A grill rack for a garden fireplace needs an outline piece that carries its eleven cross bars and leads the way in through the fire mouth. The bars are 5 mm cold-drawn stainless 304 wires, 230 mm long and centred on the rack's centre line. They lie on top of this piece at 0, 60 and then every 25 mm to 285 mm from the first bar, and each must be joined near both ends. A handle in the same layer as this piece occupies 30 mm either side of the centre line, from outside the rack to 63 mm past the first bar, and must stay clear. When the rack is lifted, 36 N acts 172.5 mm from the first bar, and the outline hangs from the bars at 0 and 60 mm. It slides over clay, works at 300 °C and lives outdoors; 5,000 are needed a year.

Two straight rails joined by a nose carry every bar and leave the handle end open, so one wire with two bends does the job. I use the bars' own 5 mm cold-drawn 304: like metals and equal diameters weld well by resistance, and it stands rain and fire. At the 60 mm bar the two rails share 36 × 112.5 = 4,050 N mm, or 165 MPa. Soft wire, yielding at 205 MPa, would leave little for rough handling; this wire yields at 690 MPa away from the welds. Weld heat softens it at the bar itself, at worst to about 130 MPa when the rack is at 300 °C. A rail softened right through would still carry 130 × 5³ / 6 = 2,700 N mm against its 2,025, so it holds, though it may take a slight set there.

The rails are 223 mm apart between centres, so the bars pass them by 1 mm and each weld lies on full wire. They run 2.5 mm beyond the first bar's centre for the same reason, with 0.5 mm chamfers on the tips.

A CNC bender forms both corners at 17 mm centre-line radius, which stretches the hard wire by 14.7% and gives a rounded lead into the mouth. The nose is at 320 mm, so the last bar sits on straight rail.

CAD program (OpenSCAD, mm):

```openscad
// Frame. A U of wire: both rails and the nose.

$fn = 96;

WIRE = 5; // one cold-drawn stainless wire for all pieces
WIDTH = 230; // over the ends of the bars
BAR_OVERHANG = 1; // past each rail, so that the whole weld lies on full wire
FRAME_LENGTH = 320; // first bar to nose, between centres
BEND_R = 17; // centre line; one mandrel for both nose corners and the handle's bend, wide enough for the hard wire
TIP_LAP = WIRE / 2; // rails run on under the first bar to its far side
TIP_CHAMFER = 0.5; // deburred tips under the bars
RAIL_Y = (WIDTH - WIRE) / 2 - BAR_OVERHANG;
EPS = 0.01; // straights run this far into the bends

module rail() {
    length = TIP_LAP + FRAME_LENGTH - BEND_R + EPS;
    translate([-TIP_LAP, -RAIL_Y, 0])
        rotate([0, 90, 0])
            hull() {
                cylinder(h = length, r = WIRE / 2 - TIP_CHAMFER);
                translate([0, 0, TIP_CHAMFER])
                    cylinder(h = length - TIP_CHAMFER, r = WIRE / 2);
            }
}

module bend() {
    translate([FRAME_LENGTH - BEND_R, BEND_R - RAIL_Y, 0])
        rotate([0, 0, -90])
            rotate_extrude(angle = 90)
                translate([BEND_R, 0])
                    circle(r = WIRE / 2);
}

module nose() {
    translate([FRAME_LENGTH, 0, 0])
        rotate([90, 0, 0])
            cylinder(h = 2 * (RAIL_Y - BEND_R + EPS), r = WIRE / 2, center = true);
}

module frame() {
    union() {
        for (side = [0, 1])
            mirror([0, side, 0]) {
                rail();
                bend();
            }
        nose();
    }
}

frame();
```
